The lab wants to set its own switch cams at any height on the shorter robot column, without drilling the column each time. Give them a strip to fix cams to; none are fitted at delivery.

Datum: the column's axis and foot. The column is a steel tube 1,180 mm long with a 9.5 mm wall. Its rear face lies at y = 76.2 mm and is flat out to x = 87.6. A weld runs round the foot, and a cap overhangs the top by 6 mm. An energy chain passes up and down beside the strip; it reaches x = 46 and comes within 6 mm of the face. The lift carriage's rear wall, with its rivet nuts, passes 42 mm behind the face. Inside that wall the arm's motor cables and air lines ride along; they cross the strip, at the nearest 16 mm behind the face.

Cams are light, so there is no real load. Humid hall, twelve a year.

Between the chain at x = 46 and the column's rounded corner at 87.6 there are 41.6 mm. Flat bar 38.1 mm wide fits there, centred on x = 68, and clears the chain by 3 mm at the side.

I take S235, 4.76 mm thick, sawn, drilled and painted. An M4 thread cut in it for a cam gets more than six pitches, and the bar comes off for drilling.

It is 1,160 mm long and stops 10 mm short of each end of the column, clear of the weld below and the cap above.

Ten 5.5 mm holes at a pitch of 120 mm take M5 screws into the tube's wall. With that many the thin bar lies flat on the face. The screw heads end 10 mm off the face, 6 mm short of the arm's cables and far from the carriage's rear wall. The lab's cams must end within 12 mm of the face, which is 7 mm above the bar, or the passing cables catch on them; and they must not stand out over the bar's edge toward the chain.

CAD program (build123d, mm):

```python
"""Cam rail A."""

from build123d import *

PLATE_5 = 4.76
CLEAR = {3: 3.4, 4: 4.5, 5: 5.5, 6: 6.6, 8: 9, 10: 11, 12: 13.5}
ROBOTS = {  # place, turn of the base, pose in degrees, height of the carriage's shelf, lift and elbow ranges, column length, height of the reader post
    "A": dict(at=(750, 1400), base=90, swing=0, elbow=66, wrist=126, shelf=1330, lift=(-815, 90), fold=(-135, 135), column=1180, housing=100),
    "B": dict(at=(2720, 3130), base=-38, swing=155, elbow=-15, wrist=-148, shelf=1680, lift=(-1115, 5), fold=(-135, 30), column=1450, housing=-165),  # its hood is closed on one side
}
COLUMN = (203.2, 152.4)
COLUMN_FACE = COLUMN[1] / 2
RAIL_START = 10
CAM_RAIL, CAM_RAIL_X, CAM_RAIL_PITCH = 38.1, 68, 120


def both(width, middle=0):
    return middle - width / 2, middle + width / 2


def block(xs, ys, zs, mode=Mode.ADD):
    with Locations((min(xs), min(ys), min(zs))):
        Box(abs(xs[1] - xs[0]), abs(ys[1] - ys[0]), abs(zs[1] - zs[0]), align=Align.MIN, mode=mode)


def holes(diameter, points=((0, 0),), plane=Plane.XY):
    with Locations(*[plane.location * Pos(x, y) for x, y in points]):
        Hole(diameter / 2)


def rail_length(robot):
    return ROBOTS[robot]["column"] - 2 * RAIL_START


def cam_rail_screws(robot):
    return [(CAM_RAIL_X, z) for z in range(CAM_RAIL_PITCH // 2, rail_length(robot), CAM_RAIL_PITCH)]


robot = "A"

with BuildPart() as bar:
    block(both(CAM_RAIL, CAM_RAIL_X), (COLUMN_FACE, COLUMN_FACE + PLATE_5), (RAIL_START, RAIL_START + rail_length(robot)))
    holes(CLEAR[5], cam_rail_screws(robot), Plane.XZ)

result = bar.part
```
